This disc turns at 72 rpm on the fixed, lapped steel face of a cryocooler's valve, joining the cylinder's port to the supply hole, then to the crankcase behind. That face has an 8 mm hole on the axis (21 bar) and an 8 mm port on an 11 mm radius, 50° between end centres, centred at 40°, counted in the turning direction (anticlockwise seen from the drive pin's side) from the drive pin's zero; supply must be open from about 59 to 201°, exhaust (7 bar) from 233 to 27°. From the face, a 5.96 mm pin on a 12.5 mm radius reaches to 5 mm and drives with about 2.4 N m, a 35 × 44 × 9 mm inner bearing ring at 3.5 mm takes 1.4 MPa × 804 mm² + 80 N = 1,200 N thrust, and a yoke moves at 16 mm; 400 a year run 8,000 hours in oil-free helium.

Running 72 × 60 × 8,000 = 35 million turns without oil calls for filled PEEK on the steel face. It is turned, milled, and its face lapped.

At pin zero, the supply groove runs from the axis to the port's radius at 270°. It is 8 mm wide and 7 mm deep, so its 56 mm² passes what the 50 mm² hole delivers. The exhaust slot, 8 mm wide and 20° between end centres, goes right through at 90°. Some 30° stay shut between the two. The 38 mm face leaves a 4 mm land outside both openings.

A 42 mm flange rests on the bearing's inner ring alone, at 1,200 N / 423 mm² = 2.8 MPa, and the 35.04 mm shank is pressed into that ring.

The drive slot is 6.2 mm wide, so its 0.24 mm of play shifts the timing by about 1°. It is longer than the pin radially, so small misalignment of the axes cannot jam it.

CAD program (build123d, mm):

```python
"""Valve rotor."""

from build123d import *

THROW = 12.5
PIN_TIP_D = 6
BEARING_BORE = 35
ROTOR_D = 42
ROTOR_FLANGE = 3.5
ROTOR_L = 13.5
ROTOR_FACE_D = 38
ROTOR_FACE = 0.5
DRIVE_SLOT, DRIVE_SLOT_W, DRIVE_SLOT_LEAD = 9.5, PIN_TIP_D + 0.2, 1
VALVE_PORT = 8
VALVE_R = 11
GROOVE_DEPTH = 7
EXHAUST_ARC = 20
EXHAUST_AT = 90
UP = Align.CENTER, Align.CENTER, Align.MIN


def disc(d, z0, z1, mode=Mode.ADD):
    with Locations((0, 0, z0)):
        Cylinder(d / 2, z1 - z0, align=UP, mode=mode)


def rims(part, *places):
    """The circular edges about z that lie at the given (diameter, height)."""
    return [e for e in part.edges().filter_by(GeomType.CIRCLE) for d, z in places
            if abs(e.radius - d / 2) < 1e-4 and (e.arc_center - Vector(0, 0, z)).length < 1e-4]


def valve_arc(middle, span):
    with BuildSketch() as s:
        SlotArc(Edge.make_circle(VALVE_R, start_angle=middle - span / 2, end_angle=middle + span / 2), VALVE_PORT)
    return s.sketch


def rotor_slots():
    """The supply groove, the exhaust opening, and the slot for the crank pin's tip."""
    with BuildSketch() as supply, PolarLocations(VALVE_R / 2, 1, EXHAUST_AT + 180):
        SlotCenterToCenter(VALVE_R, VALVE_PORT)
    with BuildSketch(Plane.XY.offset(ROTOR_L)) as drive, Locations((THROW + 4.5, 0)):
        SlotCenterToCenter(10, DRIVE_SLOT_W)
    return supply.sketch, valve_arc(EXHAUST_AT, EXHAUST_ARC), drive.sketch


with BuildPart() as p:
    disc(ROTOR_FACE_D, 0, ROTOR_FACE)
    disc(ROTOR_D, ROTOR_FACE, ROTOR_FLANGE)
    disc(BEARING_BORE + 0.04, ROTOR_FLANGE, ROTOR_L)
    chamfer(rims(p, (BEARING_BORE + 0.04, ROTOR_L)), 0.5)
    supply, exhaust, drive = rotor_slots()
    for slot, depth in (supply, GROOVE_DEPTH), (exhaust, ROTOR_L), (drive, -DRIVE_SLOT):
        extrude(slot, depth, dir=(0, 0, 1), mode=Mode.SUBTRACT)
    extrude(Pos(0, 0, -DRIVE_SLOT_LEAD) * drive, DRIVE_SLOT_LEAD, taper=-45, mode=Mode.SUBTRACT)

result = p.part
```
